This is the outer cover of a survey boat's hatch, in full sun and rain. A stiff aluminium plate below it carries the loads. Coordinates: x from the bow, y from the centreline, z from the top of the hatch rim.

- Gasket on the rim, x 320 to 778, y ±95, 10 mm wide: 8 mm free, to be squeezed to 5.5 mm.
- Plate: x 333 to 765, y ±83, top at z 3.5. Elastic adhesive joins it to the cover; both may heat by 40 K.
- Through the cover pass a 32 mm pole boss at (612, 0), four 9 mm bushes at x 450 and 550, y ±50, and M6 knob studs, waisted to 4.5 mm where they cross the cover, at (355, −76) and (739, 76). The bushes end flush with the cover at z 8.7.
- The rim's wall flares to x 310 to 788, y ±105 at z −7.3, where a ledge spreads to x 293 to 801, y ±116.
- 60 a year.

Sun and rain call for a weatherproof skin with no joints, and 60 a year suits one forming tool. The cover is vacuum-formed ASA, 3.2 mm thick, with sloping sides, 35 mm corners and a 6 mm top edge that the sheet can follow.

It measures 502 × 230 × 13 mm. Its edge hangs 4.3 mm below the rim's top, so rain drips off outside the gasket, and stays 3 mm above the ledge.

ASA grows more than aluminium: 72 × 10⁻⁶ × 40 K × 279 mm = 0.8 mm from the pole to the plate's far end. The cover therefore floats on 2 mm of adhesive. Its holes, 36 mm for the boss and 13 mm for the bushes, leave the same 2 mm all round for sealant. The knobs' holes are 6.6 mm: they let the M6 thread through and leave 1 mm round the stud's waist, where the cover moves by 0.8 mm at most.

The model, in CadQuery:

```python
"""Lid. x and y are the brief's; z is the boat's, with the top of the hatch rim at 286.3."""

import cadquery as cq

HOUSE_R = 35
LID_Z, LID_TOP_Z, LID_WALL, LID_EDGE_R = 282, 295, 3.2, 6
LID_FOOT, LID_TOP = (296, 798, 115), (309, 793, 108)
BOND_T = 2
KNOBS = ((355, -76), (739, 76))
PAYLOAD_X = 500
PAYLOAD_PITCH = 100
BUSH_NECK_D = 9
POLE_X = 612
FOOT_BOSS_D = 32
M6_CLEAR = 6.6
SIDES = (-1, 1)  # port, starboard


def frustum(foot, top, z0, z1, r):
    """A four-sided house with sloping walls and rounded corners."""
    low, high = ([(a, -y, z), (b, -y, z), (b, y, z), (a, y, z)] for (a, b, y), z in ((foot, z0), (top, z1)))
    walls = [[low[k - 1], low[k], high[k], high[k - 1]] for k in range(4)]
    faces = [cq.Face.makeFromWires(cq.Wire.makePolygon(corners, close=True)) for corners in (low, high, *walls)]
    house = cq.Workplane(obj=cq.Solid.makeSolid(cq.Shell.makeShell(faces)))
    return house.edges().filter(lambda e: e.BoundingBox().zlen > 1).fillet(r)


def lid_body(below=0):
    """The lid's outside, as a solid; below is how far it runs on past its edge."""
    foot = [a + (a - b) * below / (LID_TOP_Z - LID_Z) for a, b in zip(LID_FOOT, LID_TOP)]
    house = frustum(foot, LID_TOP, LID_Z - below, LID_TOP_Z, HOUSE_R)
    return house.faces(">Z").edges().fillet(LID_EDGE_R)


BUSHES = [(PAYLOAD_X + a * PAYLOAD_PITCH / 2, b * PAYLOAD_PITCH / 2) for a in SIDES for b in SIDES]


def lid_holes():
    """The shell keeps a bond line's width from the pole's foot and the bushes, so that it can grow in the sun."""
    return [*((at, M6_CLEAR) for at in KNOBS), ((POLE_X, 0), FOOT_BOSS_D + 2 * BOND_T), *((at, BUSH_NECK_D + 2 * BOND_T) for at in BUSHES)]


lid = lid_body().faces("<Z").shell(-LID_WALL)
lid = lid.copyWorkplane(cq.Workplane("XY", origin=(0, 0, LID_TOP_Z)))
for at, d in lid_holes():
    lid = lid.pushPoints([at]).hole(d, 2 * LID_WALL)

result = lid
```
